This is the back half of a walking toy's body, meeting the front half at y = 0 (x left, y back, z up from the floor, mm). They share the styled outline: hips 40 wide from z 20.5, chest 49 wide from 25.5 to 72.6, domed head to 100, ball ears, fixed arms, shoulders to x ±34.4. The front offers a rebate 0.9 deep inside a 0.43 rim, 2.15 sockets at (x ±17.5, z 85.8) and (±26.5, 62.9), and screw bosses with 1.6 pilots at (±14, 55), faced at y −6. Inside sits a motor 11 wide, its back at y 13.2, top at z 62.5, underside of radius 9.7 about z 31.5; cams at y 4.2, z 40.6 end at x ±8.6 and mustn't creep off. Legs at x ±5.6 to ±7.6 swing to y ±5.7 through the hips; a 1.5 shaft leaves the right hand at z 31.5, and its knob unbalances the toy. It must survive an 850 mm drop; 200,000 a year.

The outline has to match the front half and stay glossy, so I mould it in ABS with 1.05 mm walls, parted at the seam, with 1° of draft on chest, hips and arms. Leg slots and shaft notch open at the seam and need no slides. The slots run to y 6.5. The legs swing to 5.7, the motor that carries them can shift 0.15 mm, and the play in their own bearings adds up to 0.4 mm at the hips, which makes 6.25; in slots that ended at 5.8 a leg could rub. I ask the front half's designer to take its slots as deep, to y −6.5.

A lip 0.5 thick and 0.8 high enters the rebate with 0.12 mm of play, and four 2 mm pins enter the sockets. Two towers reach forward to y −6 with 4.4 mm wells, so 8 mm screws are long enough; without the wells they would have to span the whole back.

Two ribs at x ±2.8 cradle the motor with 0.15 mm of play, sloping under its round end and closing over its top. Two more start at x ±9.2, 0.6 mm outside the cams. A cam that creeps stops there with most of its grip left. One rib at x 20.5, on the left, offsets part of the knob's weight.

The part in CadQuery (millimetres):

```python
"""Rear shell."""

import math
import cadquery as cq

height = 100
wall = 1.05
draft = 1
shut_draft = 3  # faces along which the mould's halves shut on each other
torso_w, torso_d, torso_z0, torso_z1, torso_corner, torso_edge = 49, 31, 25.5, 72.6, 4, 1.3
hip_w, hip_d, hip_z0, hip_corner, hip_edge = 40, 23.4, 20.5, 1.8, 1.5
neck_d = 28
head_z0, head_edge, chin_slope = 76, 1.5, 3
head_arcs = ((21.5, 27), (13, 47), (35, 15))  # radius and angle of crown, brow and cheek
ear_d, ear_x, ear_z = 12.8, 16.5, 85.8
shoulder_d, shoulder_x, shoulder_z, shoulder_edge, shoulder_slope = 16.4, 31.9, 62.9, 1.6, 6
dome_d, dome_rise = 12, 2.5
arm_x, arm_d, arm_edge, wrist_r = 30.4, 8, 1.5, 7
elbow_x, elbow_d, elbow_z, elbow_h, elbow_corner, elbow_edge = 32.9, 11, 45.9, 7.3, 1.8, 1.5
hand_d, hand_x, hand_z, hand_depth, hand_edge = 9.6, 27.2, 30.7, 13, 2.8
notch_w, notch_h, notch_corner = 3.4, 2.9, 0.7  # where the winding shaft leaves the right hand
wrist_h = 4.4  # opening from the torso into each hand
least_round = 0.4
lip_t = 0.5
lip_h = 0.8
peg_d = 2
peg_l = 2.5
peg_places = [(side * x, z) for side in (1, -1) for x, z in ((17.5, ear_z), (26.5, shoulder_z))]
screw_places, screw_y = [(14, 55), (-14, 55)], -6
screw_hole_d = 2.3
well_d = 4.4
tower_d = 6.4
rib_t, rib_draft, cradle_x, cradle_play, cradle_grip = 0.9, 0.5, 2.8, 0.15, 2.5
vee_y, vee_slope = 3.2, 25  # the cradle's seat under the motor's round end
keeper_y, keeper_z = 3, (38, 46)  # ribs just outboard of the cams, which keep them on their shaft
trim_x, trim_y = 20.5, 0.5  # a rib on the left that offsets part of the knob's weight, to help it walk straight
hip_slot_w, hip_slot_l = 3.4, 13  # length over both halves; with all play the legs reach y 6.25
leg_x = 5.6
leg_t = 2
leg_play = 0.1
flange_t = 0.9
shaft_z = 31.5
lead_in = 0.3
gate_room = 0.5
module = 0.4
wheel_form = (-0.45, 1.15, 1.15)
drive_teeth = 40
output_teeth = (10, 36)
output_angle = 65
end_play = 0.1
case_w = 11
case_wall = 1.1
case_r = 9.7
case_top = 31
wheel_room = 0.4


def polar(r, angle, about=(0, 0)):
    return (about[0] + r * math.cos(math.radians(angle)), about[1] + r * math.sin(math.radians(angle)))


def slope(angle):
    return math.tan(math.radians(angle))


output_at = polar(module * (drive_teeth + output_teeth[0]) / 2, output_angle)
case_back = output_at[0] + module * (output_teeth[1] / 2 + sum(wheel_form[:2])) + wheel_room + case_wall
cam_x = case_w / 2 + end_play
cam_t = leg_x + leg_t + leg_play - cam_x
cam_shaft_end = cam_x + cam_t + flange_t


def pad(w, h, corner, depth, edge, at, inset):
    """A drafted block that rises from the seam, with a rounded top edge; without a corner it is a disc."""
    block = cq.Workplane("ZX", origin=(at[0], 0, at[1]))
    if corner:
        outline = cq.Sketch().rect(h - 2 * inset, w - 2 * inset).vertices().fillet(max(corner - inset, 2 * least_round))
        block = block.placeSketch(outline)
    else:
        block = block.circle(w / 2 - inset)
    return block.extrude(depth - inset, taper=draft).faces(">Y").edges().fillet(max(edge - inset, least_round))


def head_form(inset):
    """Dome and neck, turned about the upright axis."""
    profile = cq.Sketch()
    at, turned = (0, height - inset), 0
    for radius, angle in head_arcs:
        r = radius - inset
        centre = polar(-r, 90 - turned, at)
        end = polar(r, 90 - turned - angle, centre)
        profile = profile.arc(at, polar(r, 90 - turned - angle / 2, centre), end)
        at, turned = end, turned + angle
    way = polar(1, -turned)
    neck_r, chin_z, foot_z = neck_d / 2 - inset, head_z0 + inset, torso_z1 - 3 * wall
    run = (chin_z + (at[0] - neck_r) * slope(chin_slope) - at[1]) / way[1]
    rim = (at[0] + way[0] * run, at[1] + way[1] * run)
    profile = (
        profile.segment(at, rim)
        .segment(rim, (neck_r, chin_z))
        .segment((neck_r, chin_z), (neck_r, foot_z))
        .segment((neck_r, foot_z), (0, foot_z))
        .segment((0, foot_z), (0, height - inset))
        .assemble()
        .vertices(">X")
        .fillet(max(head_edge - inset, least_round))
    )
    return cq.Workplane("XZ").placeSketch(profile).revolve(180, (0, 0, 0), (0, 1, 0))


def ear_form(x, inset):
    r = ear_d / 2 - inset
    return (
        cq.Workplane("XZ", origin=(x, 0, ear_z))
        .moveTo(r, 0)
        .threePointArc((0, r), (-r, 0))
        .close()
        .revolve(180, (0, 0, 0), (-1, 0, 0))
    )


def shoulder_form(inset):
    """One drum across the body, with a low dome on each end."""
    r, dome_r, end = shoulder_d / 2 - inset, dome_d / 2 - inset / 3, shoulder_x - inset
    rim = end - (r - dome_r) * slope(shoulder_slope)
    tip = end + dome_rise
    ball_r = (dome_r**2 / dome_rise + dome_rise) / 2
    mid_x, mid_y = polar(ball_r, math.degrees(math.asin(dome_r / ball_r)) / 2, (tip - ball_r, 0))
    profile = (
        cq.Sketch()
        .segment((-end, dome_r), (-rim, r))
        .segment((-rim, r), (rim, r))
        .segment((rim, r), (end, dome_r))
        .arc((end, dome_r), (mid_x, mid_y), (tip, 0))
        .segment((tip, 0), (-tip, 0))
        .arc((-tip, 0), (-mid_x, mid_y), (-end, dome_r))
        .assemble()
        .vertices(">Y")
        .fillet(max(shoulder_edge - inset, least_round))
    )
    return (
        cq.Workplane("XZ", origin=(0, 0, shoulder_z))
        .placeSketch(profile)
        .revolve(180, (0, 0, 0), (-1, 0, 0))
    )


def body_form(inset=0):
    """The half of the body behind the seam, solid, and smaller all round by inset."""
    form = (
        pad(torso_w, torso_z1 - torso_z0, torso_corner, torso_d / 2, torso_edge, (0, (torso_z0 + torso_z1) / 2), inset)
        .union(pad(hip_w, 2 * (torso_z0 - hip_z0), hip_corner, hip_d / 2, hip_edge, (0, torso_z0), inset))
        .union(head_form(inset))
        .union(ear_form(ear_x, inset))
        .union(ear_form(-ear_x, inset))
        .union(shoulder_form(inset))
        .union(pad(2 * arm_x, shoulder_z - hand_z, wrist_r, arm_d / 2, arm_edge, (0, (shoulder_z + hand_z) / 2), inset))
        .union(pad(2 * elbow_x, elbow_h, elbow_corner, elbow_d / 2, elbow_edge, (0, elbow_z), inset))
    )
    for side in (1, -1):
        form = form.union(pad(hand_d, hand_d, 0, hand_depth / 2, hand_edge, (side * hand_x, hand_z), inset))
    if inset:
        form = form.union(
            pad(2 * (hand_x + wall), wrist_h + 2 * wall, elbow_corner, hand_depth / 2 - wall / 2, arm_edge, (0, hand_z), inset)
        )
    return form


def seam_slab(form):
    """The outline of a body at the seam, as a slab as high as the lip."""
    return cq.Workplane(obj=cq.Solid.extrudeLinear(form.faces("<Y").val(), cq.Vector(0, -lip_h, 0)))


def rib(x, corners, lead=0):
    """A rib that runs front to back on the given (y, z) outline; it thickens away from the seam, and its edge may have a lead-in."""
    far = max(y for y, _ in corners)
    near = min(y for y, _ in corners)
    root = rib_t / 2 + (far - near) * slope(rib_draft)
    flank = [(rib_t / 2 - lead, near), (rib_t / 2, near + 2 * lead_in), (root, far)]
    flank = flank if lead else flank[::2]
    plan = [(x - u, y) for u, y in flank] + [(x + u, y) for u, y in flank[::-1]]
    web = cq.Workplane("YZ", origin=(x, 0, 0)).polyline(corners).close().extrude(2 * rib_t, both=True)
    return web.intersect(cq.Workplane("XY").polyline(plan).close().extrude(height, both=True))


def upright_rib(x, y, z0, z1, lead=0):
    """A plain rib from y to the rear wall."""
    far = torso_d / 2 - wall / 2
    lean = (far - y) * slope(draft)
    return rib(x, [(y, z0), (y, z1), (far, z1 + lean), (far, z0 - lean)], lead)


def cradle(x, seat):
    """A rib round the motor's edge at y = seat: a vee under its round end, and a lip with a lead-in over its top."""
    top = shaft_z + case_top + cradle_play
    vee = [(y, shaft_z - (case_r + cradle_play) / math.cos(math.radians(vee_slope)) + y * slope(vee_slope)) for y in (vee_y, seat)]
    lip_z = top + (seat - vee_y) * slope(rib_draft)
    corners = [(vee_y, hip_z0), *vee, (seat, top), (vee_y + 2 * lead_in, lip_z), (vee_y, lip_z + lead_in), (vee_y, top + cradle_grip),
               (torso_d / 2, top + 2 * cradle_grip), (torso_d / 2, hip_z0)]
    return rib(x, corners)


def post(at, y, d, length):
    """A drafted boss that is d across at y and widens over length."""
    return cq.Workplane(
        obj=cq.Solid.makeCone(
            d / 2, d / 2 + length * slope(rib_draft), length, cq.Vector(at[0], y, at[1]), cq.Vector(0, 1, 0)
        )
    )


def notch_outline():
    """The shaft's notch, as it lies in the seam."""
    return cq.Workplane("ZX", origin=(-hand_x - hand_d / 2, 0, shaft_z)).rect(notch_h, hand_d / 2)


def slot_outlines():
    """The two slots for the legs, as they lie in the seam."""
    return (
        cq.Workplane("ZX", origin=(0, 0, hip_z0 + wall / 2))
        .pushPoints([(0, side * (leg_x + leg_t / 2)) for side in (1, -1)])
        .rect(3 * wall, hip_slot_w)
    )


def screw_well(at):
    """The deep counterbore that takes a screw's head."""
    return post(at, screw_y + wall, well_d, torso_d / 2 - screw_y)


inner = torso_d / 2 - wall / 2
inside = body_form(wall)

room = inside
for side in (1, -1):
    room = room.cut(cradle(side * cradle_x, case_back + cradle_play))
    room = room.cut(upright_rib(side * (cam_shaft_end + end_play + gate_room + rib_t / 2), keeper_y, *keeper_z, lead_in))
room = room.cut(upright_rib(trim_x, trim_y, torso_z0, torso_z1))
for at in peg_places:
    room = room.cut(post(at, 0, peg_d, shoulder_d / 2))

lip = (
    seam_slab(body_form(wall - lip_t))
    .cut(seam_slab(inside))
    .cut(notch_outline().extrude(lip_h, both=True))
    .cut(slot_outlines().extrude(lip_h, both=True))
)
notch = (
    notch_outline()
    .extrude(notch_w / 2, taper=shut_draft)
    .faces(">Y")
    .edges("|X")
    .fillet(notch_corner)
)
slots = slot_outlines().extrude(hip_slot_l / 2, taper=shut_draft)

shell = body_form().cut(room).union(lip).cut(notch).cut(slots)

peg_end = lip_h + peg_l
peg_profile = [(0, 0), (peg_d / 2, 0), (peg_d / 2, 0.4 - peg_end), (peg_d / 2 - 0.3, -peg_end), (0, -peg_end)]
for x, z in peg_places:
    peg = cq.Workplane("XY", origin=(x, 0, z)).polyline(peg_profile).close().revolve(360, (0, 0, 0), (0, 1, 0))
    shell = shell.union(peg)

for at in screw_places:
    shell = shell.union(post(at, screw_y, tower_d, inner - screw_y)).cut(screw_well(at))
    shell = shell.cut(cq.Workplane("ZX", origin=(at[0], screw_y, at[1])).circle(screw_hole_d / 2).extrude(wall))

result = shell
```
